Each crank of a robot reducer runs between two taper roller bearings, and this part sets their preload.

- It lies between the back of one bearing's cup and a bore circlip, in a 46.98 mm bore.
- The cup's back is flat from 36.6 to 45 mm in diameter.
- The gap is nominally 1.0 mm. Tolerances can open it by 0.27 mm, and the preload itself can ask for 0.18 mm more.
- Preload must come out between 2.0 and 2.2 kN, which allows about 0.01 mm in thickness. The gap is measured on each unit.
- Nothing turns against it. It sits in grease.
- Yearly need: 36,000.

A window of 0.01 mm cannot be stamped or held by stacked tolerances, so the thickness is ground to the gap measured on each crank. The blank is stamped from 1.6 mm C45 strip. That covers the widest gap, 1.0 + 0.27 + 0.18 = 1.45 mm, with 0.15 left to clean up both faces.

The outside is 46.7 mm, a loose fit in the bore, so the shim drops in flat. The bore is 39 mm, which keeps a ring of contact from 39 to 45 mm on the cup. There 2.2 kN gives 2,200 / 396 = 5.6 MPa, and with no sliding the steel can stay soft.

CAD program (OpenSCAD, mm):

```openscad
// Crank shim.

$fn = 192;

eps = 0.01;

CUP_D = 47;
SHIM_T = 1;  // ground to give 2 to 2.2 kN of preload with the cups pressed home
SHIM_BORE = 39;
SHIM_D = CUP_D - 0.3;

module ring(outer, bore, thickness) {
    difference() {
        cylinder(d = outer, h = thickness);
        translate([0, 0, -eps])
            cylinder(d = bore, h = thickness + 2 * eps);
    }
}

ring(outer = SHIM_D, bore = SHIM_BORE, thickness = SHIM_T);
```
